The rod joins the piston of an air gripper to the driver that moves its jaws. Heights are from its lower end.

- Piston: a 12 mm socket takes the lowest 10.7 mm, with an O-ring inside. An M6 cap screw comes from below.
- Driver: seats on the upper end at 73.8 mm, in a slot 15.5 mm wide and 3 mm deep. An M6 cap screw, tightened to 14 Nm, comes from above.
- Between them it slides 30 mm in a bronze bush of 12 mm bore and through a U-ring seal at 8 bar.
- Pull: 1.06 kN.
- Before the driver is fitted, springs push the bush up the rod with 130 N. It must not come off.
- Rod and bush enter the housing together from below, through an 18 mm hole.
- One per gripper, 1,000 a year.

The seal needs a hard, smooth surface and the end screws need strong threads. Quenched and tempered 42CrMo4 gives the threads; grinding and hard chrome give the surface. The rod is turned and finishes at 11.96 mm, 0.04 mm under the bush.

A collar at the top, 14.5 mm across and 3 mm high, holds the bush and springs on the rod when it is out of the housing. It cannot pass the 12 mm bore but goes through the 18 mm hole. Two flats, 13 mm apart, hold the rod while the piston's screw is tightened. The collar fits the driver's slot with room to find its own centre.

Under the collar a neck of 11.4 mm lets the grinding wheel run out. The lower end tapers over 1.5 mm to lead through seal and O-ring. Both M6 threads begin 4 mm down, so the screws have more length to stretch.

The model, in CadQuery:

```python
"""Piston rod."""

from math import radians, tan
import cadquery as cq

EDGE = 0.3                      # broken edges and small lead-ins
LEAD = 0.5                      # larger lead-ins
DRILL_POINT = 140
G18 = 9.728                     # G1/8 pipe thread to ISO 228
CORE = {3: 2.5, 4: 3.3, 5: 4.2, 6: 5.0, 8: 6.8, G18: 8.8}
SCREW_RELIEF = 4                # the threads for cap screws begin this far down, so that each screw stretches over 1.3 diameters or more
ROD_FIT = 12
ROD_D, ROD_L = ROD_FIT - 0.04, 73.8             # over the chrome
COLLAR_D, COLLAR_H, COLLAR_FLATS = 14.5, 3, 13
NECK_D, NECK_W, NECK_R = 11.4, 1.8, 0.6         # run-out for the grinding wheel
ROD_SCREW_M = 6
ROD_THREAD = 18
ROD_DRILL = 21
ROD_SCREW_CLEAR = 6.6
ROD_TAPER_L = 1.5                               # leads the rod through its seals
SIDES = (1, -1)


def section(*points):
    """Half the section of a round piece, from (diameter, z) corners."""
    return cq.Workplane("XZ").polyline([(d / 2, z) for d, z in points]).close()


def tapped(size, thread, drill, clear, relief):
    """A tapped hole going up from the origin, relieved at its mouth, with its core drilled on to a point."""
    core = CORE[size]
    return section(
        (0, 0), (clear, 0), (clear, relief), (size, relief), (size, thread), (core, thread),
        (core, drill), (0, drill + core / 2 / tan(radians(DRILL_POINT / 2)))).revolve()


shoulder = ROD_L - COLLAR_H
rod = section(
    (0, 0), (ROD_D - 2 * LEAD, 0), (ROD_D, ROD_TAPER_L), (ROD_D, shoulder - NECK_W - NECK_R), (NECK_D, shoulder - NECK_W), (NECK_D, shoulder),
    (COLLAR_D, shoulder), (COLLAR_D, ROD_L - EDGE), (COLLAR_D - 2 * EDGE, ROD_L), (0, ROD_L)).revolve()
rod = (
    rod.edges("%CIRCLE")
    .filter(lambda e: abs(2 * e.radius() - NECK_D) < 0.01)
    .fillet(NECK_R)
)
flats = (
    cq.Workplane("XY", origin=(0, 0, ROD_L))
    .pushPoints([(s * (COLLAR_FLATS + COLLAR_D) / 2, 0) for s in SIDES])
    .box(COLLAR_D, COLLAR_D, 4 * COLLAR_H)
)
screw_hole = tapped(ROD_SCREW_M, ROD_THREAD, ROD_DRILL, ROD_SCREW_CLEAR, SCREW_RELIEF)

result = (
    rod.cut(flats)
    .cut(screw_hole)
    .cut(screw_hole.mirror("XY").translate((0, 0, ROD_L)))
)
```
